Design the rear half of the case of a three-pole, 225 A, 480 V breaker on an earthed steel pan. Millimetres; x from the middle, y from the lower end, z from the pan; points are y/z. Poles: x 0, ±50.8.

- Pan threads: M5 at x ±86, y 50 and 210.
- Front half: 152 x 264, joins at z 62 by six M5 screws (x ±25.4; y 22, 160, 240).
- Feed blades, 25 x 5, enter at 0/62.
- Shafts: 18 diameter at 108/40, 8 at 73/62.
- Live straps and the mechanism's frame sit at z 12, held by M4 screws from behind.
- Lugs, 28 x 26, at y 248 must not turn.
- Return springs seat at 81/39.5 (x 50.8) and 81/35.5 (x 0).
- Slack cables need room to z 6.
- Contact arms, 6 wide, swing into arc chutes, 39.6 wide, y 166 to 222; gas reaches 2 MPa and leaves upward.
- Vent screens, 4 thick, stand against the chutes' upper ends, from y 222.
- A lug shield closes the case's upper end; its tongues, 3 wide, reach 4 into the partitions.
- 2,000 a year.

Arcs, heat and 480 V between poles call for a moulding that neither melts nor tracks easily, so I use glass-filled polyester, compression moulded.

Each pole gets its own room, 42 mm wide, between partitions of 8.8 mm. Grooves along the partitions take tongues of the front half, so that hot gas in the chutes finds no straight gap to the next pole. A cross wall parts the arc chutes from the mechanism. The arms pass it through 9 mm slots.

The gas pushes the halves apart with about 2 MPa x 3 x 42 x 56 mm = 14 kN, or 3.5 kN for each of the four screws round the chutes, if these hold it alone. Their nuts sit in hexagonal pockets 40 mm deep, open at the back.

Plain outer walls do not hold this gas. Beside the chutes they stand free at the joint, 50 mm high and 6 mm thick at the floor: 2 MPa x 50² / 2 = 2,500 N mm on each millimetre of length, or about 420 MPa, where this polyester breaks near 100. Nor does the floor: the same moment passes into it, and at 11 mm, over the recess in its back, it sees 2,500 x 6 / 11² = about 120 MPa. So each outer wall has two outside blocks, 20 mm deep, at y 164 to 200 and 220 to 239, from the back to the joint; the gap between them leaves the pan screw free. The longer block takes the gas from y 165 to 210, and is 26 mm deep with its wall: 2,500 x 45 x 6 / (36 x 26²) = about 28 MPa. The blocks are the thickest part of the moulding and set its time in the press. They do not relieve the floor. For that, three more M5 screws on each side, at x ±86, y 175, 189 and 231, pass through the blocks and tie the halves together, with nuts in pockets like the others'. Each outer wall then spans at most the 91 mm from floor to face as one piece, and at most 2 MPa x 91² / 12 = 1,400 N mm reaches the floor, or about 70 MPa. The three screws share about 12 kN, where an M5 of class 8.8 bears 8 kN. I ask the front half's designer for the like blocks, from the joint to the face, with bores for these screws, and for a face of 11 mm over the chutes, thickened inward: at 4 mm the gas on it alone bends it to about 110 MPa, and at 11 mm it sees no more than the floor. The chutes' side sheets and the vent screens then become 7 mm lower. Walls and floor must then hold 2 MPa on test before any breaker is used.

The floor is 12 mm thick and sunk by 6 under the cables. Live screw heads lie in 8 mm recesses, and a shallow recess over nearly the whole back takes an insulating sheet against the pan. Ribs hold the lugs. Four feet outside the case take the pan screws from the front.

The model, in CadQuery:

```python
"""Breaker base."""

import cadquery as cq
from math import copysign, cos, radians, tan

DRAFT = 1
CLEAR = 5.5
CASE_CLEAR = 4.5
PLAY = 0.4
STRAP_W = 25
STRAP_T = 5
MAIN_W = 152
MAIN_L = 264
PARTING = 62
FLOOR = 12
CASE_CORNER = 3
PHASE, CHAMBER, END_WALL = 50.8, 42, 4.5
PHASES = (-PHASE, 0, PHASE)
PARTITIONS = (-PHASE / 2, PHASE / 2)
ARC_WALL, ARM_SLOT, ARM_SILL = (160, 165), 9, 18  # a cross wall parts the arc chambers from the mechanism; the arms pass through it
WELL, WELL_ENDS, PEDESTAL = 6, (156, 103, 156), 46  # the floor is sunk under shunts and arms, pole by pole, but not under the load straps
BAFFLE, BAFFLE_RUNS = (3, 5), ((33, 65), (81, 95), (121, 151), (169, 231))  # tongue and groove in each partition keep the poles' gases apart
CASE_SCREWS = [(x, y) for y in (22, 160, 240) for x in PARTITIONS]  # M5 with nuts: 20 bar in the arc chambers put at most 3.5 kN on each of the four round them
CASE_BORE = 9.5
CASE_BOSS = 16
CASE_POCKET = (8.3, 40)
WALL_BLOCK, WALL_BLOCK_YS = 20, ((164, 200), (220, 239))  # depth and runs at the parting: they stiffen the outer walls beside the arc chambers
WALL_SCREWS = [(x, y) for y in (175, 189, 231) for x in (-86, 86)]  # M5 with nuts, through the blocks: they make one piece of each outer wall and the cover's
MAIN_FEET, MAIN_FOOT = [(x, y) for y in (50, 210) for x in (-86, 86)], 6
FOOT_PAD, FOOT_PAD_X = (22, 24), 84
CHUTE_RIB, LUG_RIB, LUG_POCKET = (7, 4), (8, 3), (10.6, 7.5)
BACK_SEAT = 8
SEAL_AT, SEAL, SEAL_RECESS = 152, (145, 300, 0.8), 1  # the insulating sheet over the heads of the screws from behind; it runs on past the case, under the lug shield
SHIELD_TONGUE = (3, 4)  # width and reach: the lug shield's partitions enter grooves in the case's
HEATER_W = 14
LOAD_FOOT_W, LOAD_FOOT_YS, LOAD_SCREW_YS = 34, (7, 21), (14, 36)  # the second screw holds the load strap's neck, the heater, against the push of the feed blades
LINE_SCREW = 232
TONGUE_YS = (175, 215.5)
RUNNER_SCREW_YS = (203.5, TONGUE_YS[1])
LUG_AT = 248
LUG = (28, 26, 45)
LUG_BORE_AT = 20
CHUTE_YS = (166.5, 222)
SCREEN_T = 4
SHAFT_AT, SHAFT = (108, 40), 18
FRAME_SCREWS = (114, 134)
RUNNER_SCREWS = [(x, y) for x in PHASES for y in RUNNER_SCREW_YS]
STRAP_SCREWS = [(x, LINE_SCREW) for x in PHASES]
LOAD_SCREWS = [(x, y) for x in PHASES for y in LOAD_SCREW_YS]
BACK_SCREWS = RUNNER_SCREWS + STRAP_SCREWS + LOAD_SCREWS + [(0, y) for y in FRAME_SCREWS]
PAWL_AT = (94, 58)
PAWL_UNDER = 7
PAWL_LIFT = 3
TRIP_BAR_AT = (73, PARTING)
TRIP_BAR = 8
LEVER_T = 5
TRIP_SPRING_AT = (PHASE, 81)
TRIP_SPRING = (6, 0.6, 20)
PAWL_SPRING_AT = (0, 81)
PAWL_SPRING = (5, 0.6, 16)
SPRING_POCKET = 9
TRIP_SEAT = TRIP_BAR_AT[1] - LEVER_T / 2 - TRIP_SPRING[2] + (TRIP_SPRING_AT[1] - TRIP_SPRING[0] / 2 - TRIP_BAR_AT[0]) * tan(radians(DRAFT / 2))
PAWL_SEAT = PAWL_AT[1] - PAWL_UNDER / cos(radians(PAWL_LIFT)) - PAWL_SPRING[2] + (PAWL_AT[0] - PAWL_SPRING_AT[1] - PAWL_SPRING[0] / 2) * tan(radians(PAWL_LIFT))


def span(z, x0, x1, y0, y1):
    """A rectangle between its edges."""
    return cq.Workplane(origin=((x0 + x1) / 2, (y0 + y1) / 2, z)).rect(x1 - x0, y1 - y0)


def spots(z, places, d):
    return cq.Workplane(origin=(0, 0, z)).pushPoints(places).circle(d / 2)


def hexagons(z, places, flats):
    """Hexagons by their width over flats, with corners on x."""
    return cq.Workplane(origin=(0, 0, z)).pushPoints(places).polygon(6, flats / cos(radians(30)))


def rounded(width, length, corner=CASE_CORNER):
    return cq.Sketch().rect(width, length).vertices().fillet(corner)


def case_half():
    """For each pole a room for its mechanism and an arc chamber, open at the lug, from the parting to a floor; ribs for the vent screens and bosses for the screws."""
    tongue, reach = SHIELD_TONGUE
    spread = PARTING * tan(radians(DRAFT))  # it narrows all the way from the pan to the face
    half = (
        cq.Workplane(origin=(0, MAIN_L / 2, 0))
        .placeSketch(rounded(MAIN_W + 2 * spread, MAIN_L + 2 * spread, CASE_CORNER + spread))
        .extrude(PARTING, taper=DRAFT)
    )
    for x in PHASES:
        for start, end in ((END_WALL, ARC_WALL[0]), (ARC_WALL[1], MAIN_L + 5)):
            half = half.cut(span(PARTING, x - CHAMBER / 2, x + CHAMBER / 2, start, end).extrude(FLOOR - PARTING, taper=DRAFT))
        half = half.cut(span(PARTING, x - STRAP_W / 2 - 1, x + STRAP_W / 2 + 1, -5, 10).extrude(-STRAP_T / 2 - 1, taper=5))  # the blade's way in
    for x in PARTITIONS:  # grooves for the lug shield
        half = half.cut(
            span(PARTING, x - tongue / 2 - 0.7, x + tongue / 2 + 0.7, MAIN_L - reach - 0.7, MAIN_L + 5)
            .extrude(FLOOR - PARTING, taper=DRAFT / 2)
        )
    rib_y = CHUTE_YS[1] + SCREEN_T + CHUTE_RIB[1] / 2 + 0.1
    half = half.union(
        cq.Workplane(origin=(0, 0, FLOOR))
        .pushPoints([(x + side * (CHAMBER - 4) / 2, rib_y) for x in PHASES for side in (-1, 1)])
        .rect(*CHUTE_RIB)
        .extrude(PARTING - FLOOR, taper=DRAFT / 2)
    )
    half = half.union(spots(FLOOR, CASE_SCREWS, CASE_BOSS).extrude(PARTING - FLOOR, taper=DRAFT))
    return half.cut(  # half of the trip bar's journals
        cq.Workplane("YZ").pushPoints([TRIP_BAR_AT]).circle((TRIP_BAR + 0.2) / 2).extrude(PHASE, both=True)
    )


base = case_half()

# the crossbar's journals
r = SHAFT / 2 + 0.1
y, z = SHAFT_AT
base = base.cut(
    cq.Workplane("YZ")
    .moveTo(y - r, z)
    .threePointArc((y, z - r), (y + r, z))
    .lineTo(y + r + 0.4, PARTING)
    .lineTo(y - r - 0.4, PARTING)
    .close()
    .extrude(PHASE, both=True)
)

# grooves for the cover's tongues on the partitions
width, depth = BAFFLE
play = 0.2
for x in PARTITIONS:
    for start, end in BAFFLE_RUNS:
        base = base.cut(
            span(PARTING, x - width / 2 - play, x + width / 2 + play, start - play, end + play)
            .extrude(-depth - play, taper=DRAFT)
        )

for x in PHASES:
    base = base.cut(
        span(PARTING, x - ARM_SLOT / 2, x + ARM_SLOT / 2, ARC_WALL[0] - 5, ARC_WALL[1] + 5)
        .extrude(ARM_SILL - PARTING, taper=DRAFT / 2)
    )

# wells, each round the pedestal of its heater
spread = WELL * tan(radians(3 * DRAFT))
for x, end in zip(PHASES, WELL_ENDS):
    well = (
        cq.Workplane(origin=(x, (LOAD_FOOT_YS[1] + end) / 2, FLOOR))
        .placeSketch(rounded(LOAD_FOOT_W + 1, end - LOAD_FOOT_YS[1]))
        .extrude(-WELL, taper=3 * DRAFT)
    )
    pedestal = (
        cq.Workplane(origin=(x, PEDESTAL / 2, FLOOR - WELL))
        .placeSketch(rounded(HEATER_W + 2 * spread, PEDESTAL + 2 * spread, CASE_CORNER + spread))
        .extrude(WELL, taper=3 * DRAFT)
    )
    base = base.cut(well.cut(pedestal))

for x, y in MAIN_FEET:
    base = base.union(
        cq.Workplane(origin=(copysign(FOOT_PAD_X, x), y, 0))
        .placeSketch(rounded(*FOOT_PAD))
        .extrude(MAIN_FOOT, taper=DRAFT)
    )
base = base.cut(spots(0, MAIN_FEET, CLEAR).extrude(MAIN_FOOT))

# blocks outside the outer walls; the gap between them leaves the pan screw free
lean = PARTING * tan(radians(DRAFT))
inner, outer = MAIN_W / 2 - 2, MAIN_W / 2 + WALL_BLOCK + lean
for start, end in WALL_BLOCK_YS:
    for x0, x1 in ((-outer, -inner), (inner, outer)):
        base = base.union(span(0, x0, x1, start - lean, end + lean).extrude(PARTING, taper=DRAFT))

# ribs keep each lug from turning
rib_x, rib_y = (LUG[0] + PLAY + LUG_RIB[0]) / 2, (LUG[1] - 2 * LUG_RIB[1]) / 2
base = base.union(
    cq.Workplane(origin=(0, 0, FLOOR))
    .pushPoints([(x + i * rib_x, LUG_AT + j * rib_y) for x in PHASES for i in (-1, 1) for j in (-1, 1)])
    .rect(*LUG_RIB)
    .extrude(STRAP_T + LUG_BORE_AT, taper=DRAFT / 2)
)

for at, (outside, _, _), seat in ((TRIP_SPRING_AT, TRIP_SPRING, TRIP_SEAT), (PAWL_SPRING_AT, PAWL_SPRING, PAWL_SEAT)):
    base = base.union(spots(FLOOR - WELL, [at], outside + 5.5).extrude(seat + SPRING_POCKET - FLOOR + WELL, taper=DRAFT))
    base = base.cut(spots(seat + SPRING_POCKET, [at], outside + 0.9).extrude(-SPRING_POCKET, taper=DRAFT))

# the case's nuts go in from behind
base = base.cut(
    hexagons(0, CASE_SCREWS + WALL_SCREWS, CASE_POCKET[0] + 2 * CASE_POCKET[1] * tan(radians(DRAFT / 2)))
    .extrude(CASE_POCKET[1], taper=DRAFT / 2)
)
base = base.cut(spots(PARTING, CASE_SCREWS + WALL_SCREWS, CLEAR + 0.4).extrude(CASE_POCKET[1] - PARTING, taper=DRAFT / 2))

# pockets hold the lugs' nuts
base = base.cut(hexagons(FLOOR, [(x, LUG_AT) for x in PHASES], LUG_POCKET[0]).extrude(-LUG_POCKET[1], taper=DRAFT))

base = base.cut(spots(0, BACK_SCREWS, CASE_CLEAR).extrude(FLOOR))
base = base.cut(spots(0, BACK_SCREWS, CASE_BORE).extrude(BACK_SEAT, taper=DRAFT))
base = base.cut(
    cq.Workplane(origin=(0, SEAL_AT, 0)).box(SEAL[0] + 1, SEAL[1] + 1, SEAL_RECESS, centered=(True, True, False))
)

result = base
```
